Each end of a 1,200 °C tube heater needs an insulating end piece that supports the insulation layers and seats the furnace's own end block. Distances are from the heater's end face, sizes about the bore axis.

- End ring: its back is at 0.8 mm. Its flange has a 148.15 mm inside radius and ends at 22 mm.
- Rivet tails, 4.6 mm across, reach in to radius 145.1 mm, centred at 14 mm.
- End block: enters from outside into a seat of 242 mm diameter, which reaches 18 mm in from the ring's back.
- Insulation layers to carry: inner radius 108.2 mm starting at 38 mm, 127.2 mm at 31 mm, and 137.2 mm at 24 mm.
- Heating coil: 189.5 mm inside diameter. Its supports begin no nearer than 50.9 mm.
- A 150 mm quartz tube passes through and needs 160 mm free.
- Quantity: 600 a year.

This piece sees radiant heat on one side and thin steel on the other, so it is made of ceramic fibre board. A slice of vacuum-formed tube is routed all over in two set-ups, which avoids a special mould.

The outside is a staircase. Steps at radii of 108.2, 127.2 and 137.2 mm go under the three layers for 10, 7 and 7 mm. The nose ends at 48 mm, about 3 mm before the nearest of the coil's supports.

The 178 mm bore is narrower than the coil, so it shades the coil's ends and still leaves 14 mm round the quartz tube. The counterbore is 242 mm across and 18 mm deep, and its shoulder blocks radiation and draught.

Near the end face the outside drops to radius 144 mm, which clears the rivet tails by 1.1 mm. The wall between this relief and the counterbore is still 23 mm thick. Behind it, a rim of radius 147.75 mm fits inside the ring's flange.

The model, in OpenSCAD:

```openscad
// Vestibule. The counterbore seats the process tube's end block; each outer step carries one fibre layer.

$fn = 360;
eps = 0.01;

SHELL_R = 150;
SHEET = 0.8;
RING_PLAY = 0.25;
LINER_T = 19;
BACKING_T = 10;
BLANKET_T = 12;
// takes a quartz tube of 150 in its end blocks
BORE = 178;
SEAT = 242;
SEAT_DEPTH = 18;
VESTIBULE_LENGTH = 48;
// room for the rivet tails and the ring
RELIEF_R = 144;
RELIEF_DEPTH = 17;
RIM_PLAY = 0.4;
INSIDE_R = SHELL_R - SHEET;
RING_R = INSIDE_R - RING_PLAY;
RIM_R = RING_R - SHEET - RIM_PLAY;
BLANKET_R = INSIDE_R - BLANKET_T;
BACKING_R = BLANKET_R - BACKING_T;
LINER_R = BACKING_R - LINER_T;
LINER_END_Y = 38;
BACKING_END_Y = 31;
BLANKET_END_Y = 24;
OUTER_STEPS = [
    [RIM_R, BLANKET_END_Y],
    [BLANKET_R, BACKING_END_Y],
    [BACKING_R, LINER_END_Y],
    [LINER_R, VESTIBULE_LENGTH]
];

module profile() {
    translate([0, SHEET])
        difference() {
            union() {
                for (step = OUTER_STEPS)
                    square([step[0], step[1] - SHEET]);
            }
            translate([-eps, -eps])
                square([BORE / 2 + eps, VESTIBULE_LENGTH + eps]);
            translate([-eps, -eps])
                square([SEAT / 2 + eps, SEAT_DEPTH + eps]);
            translate([RELIEF_R, -eps])
                square([SHELL_R - RELIEF_R, RELIEF_DEPTH + eps]);
        }
}

module vestibule() {
    rotate([-90, 0, 0])
        rotate_extrude()
            profile();
}

vestibule();
```
